In the 5:1 gearhead of an electric cylinder, one part must carry the planets and drive the belt pulley. Datum: its face toward the planets.

- Three planet pins press in from that face on a 36 mm circle. Their ends are 7.03 mm across and 11 mm long.
- Two angular-contact bearings, 45 x 68 x 12 mm, lie from 15 to 39 mm. An M44 x 1 nut, 5 mm long, clamps them.
- A shaft seal for 35 mm runs from 46 to 52 mm.
- The pulley has a 22 mm bore and sits from 53 to 90 mm, with a 6 x 6 x 20 mm key at 75 mm. An M8 x 16 screw over a 3 mm washer holds it.
- The housing bore around the planet end is 63 mm.
- Torque 23 Nm at 600 rpm, reversing. Belt pull up to 1.4 kN at 82 mm.
- 400 a year.

Making flange and shaft in one piece leaves no joint in the torque path and puts every seat on one axis. It is turned from 42CrMo4 bar; then the pin holes are reamed and the key seat milled.

The flange is 54 mm across and 14 mm thick, 4.5 mm clear of the housing. Its 7 mm pin holes are 11.5 mm deep and leave 5.5 mm of metal to the rim. A 51 mm step bears on the first bearing's inner ring only.

The bearing seat is 45.01 mm for a light press. Apart from an undercut at the thread, the diameters only fall from there: 44 mm thread, 35 mm seal track, 21.98 mm shaft. Bearings, nut, seal and pulley all go on from the same end.

The pulley seats on the shoulder at 53 mm, where the belt bends the shaft: 1,400 N × 29 mm / 1,045 mm³ = 39 MPa. The shaft ends at 89 mm, 1 mm short of the pulley's seat, so the end screw clamps the pulley.

CAD program (FreeCAD, mm):

```python
"""Planet carrier."""

import FreeCAD as App
import Part
from FreeCAD import Vector
from math import cos, radians, sin

FORE = Vector(0, 0, -1)
AFT = Vector(0, 0, 1)
UP = Vector(0, 1, 0)
COARSE = {3: 0.5, 4: 0.7, 5: 0.8, 6: 1.0, 8: 1.25, 10: 1.5, 12: 1.75}
TAP_DRILL = {3: 2.5, 4: 3.3, 5: 4.2, 6: 5.0, 8: 6.8, 10: 8.5, 12: 10.2}
TAP_RUNOUT = 2  # pitches of drilled hole under a thread
REAM_STOCK, REAM_RUNOUT = 0.2, 0.6
BEARING_GRIP = 0.01  # k5 seats


def circle(d, count, z, first=0):
    turns = [radians(first + 360 * k / count) for k in range(count)]
    return [Vector(d / 2 * cos(a), d / 2 * sin(a), z) for a in turns]


KEY_W = 6
KEY_L = 20
KEY_DEPTH = 3.5
SHAFT_D = 22
MODULE = 0.8
SUN_TEETH = 18
PLANET_TEETH = 27
PLANETS = 3
PLANET_CIRCLE = MODULE * (SUN_TEETH + PLANET_TEETH)
OUTPUT_SEAL = (35, 47, 6)
SPIDER_L, SPIDER_KEY_Z = 89, 75
# diameter, z at which the step ends, thread pitch
SPIDER = [
    (54, 14, 0),
    (51, 15, 0),
    (45 + BEARING_GRIP, 37, 0),
    (42.5, 39, 0),
    (44, 44, 1),
    (OUTPUT_SEAL[0], 53, 0),
    (SHAFT_D - 0.02, SPIDER_L, 0),
]


def contour(start, steps, edge=0.5):
    """(r, z) along an outside, with a lead-in on each edge that faces an end."""
    points, z = [], start
    radii = [d / 2 for d, _, _ in steps]
    for k, (_, to, pitch) in enumerate(steps):
        r = radii[k]
        size = 0.7 * pitch if pitch else edge
        lead, tail = (max(0, min([size] + [r - h for h in others])) for others in (radii[:k], radii[k + 1:]))
        lead, tail = (c if c > 0.1 else 0 for c in (lead, tail))
        points += [(r - lead, z), (r, z + lead), (r, to - tail), (r - tail, to)]
        z = to
    return list(dict.fromkeys((round(r, 4), round(z, 4)) for r, z in points))


def section(start, steps):
    outside = contour(start, steps)
    points = [(0, start)] + outside + [(0, outside[-1][1]), (0, start)]
    return Part.Face(Part.makePolygon([Vector(r, 0, z) for r, z in points]))


def drill(shape, spots, out, d, depth, kind):
    if kind == "tapped":
        core, full_depth = TAP_DRILL[d], depth + TAP_RUNOUT * COARSE[d]
    else:  # reamed
        core, full_depth = d - REAM_STOCK, depth + REAM_RUNOUT
    for spot in spots:
        shape = shape.cut(Part.makeCylinder(d / 2, depth, spot, -out))
        shape = shape.cut(Part.makeCylinder(core / 2, full_depth, spot, -out))
    return shape


def key_seat(shaft_d, z):
    r, y = KEY_W / 2, shaft_d / 2 - KEY_DEPTH
    low, high = z - KEY_L / 2 + r, z + KEY_L / 2 - r
    a, b = Vector(r, y, low), Vector(r, y, high)
    c, d = Vector(-r, y, high), Vector(-r, y, low)
    return Part.Face(Part.Wire([
        Part.LineSegment(a, b).toShape(),
        Part.Arc(b, Vector(0, y, high + r), c).toShape(),
        Part.LineSegment(c, d).toShape(),
        Part.Arc(d, Vector(0, y, low - r), a).toShape(),
    ]))


piece = section(0, SPIDER).revolve(Vector(0, 0, 0), Vector(0, 0, 1), 360)
piece = piece.cut(key_seat(SHAFT_D, SPIDER_KEY_Z).extrude(UP * KEY_W))
piece = drill(piece, circle(PLANET_CIRCLE, PLANETS, 0), FORE, 7, 11.5, "reamed")
piece = drill(piece, [Vector(0, 0, SPIDER_L)], AFT, 8, 16, "tapped")

result = piece
Part.show(result)
```
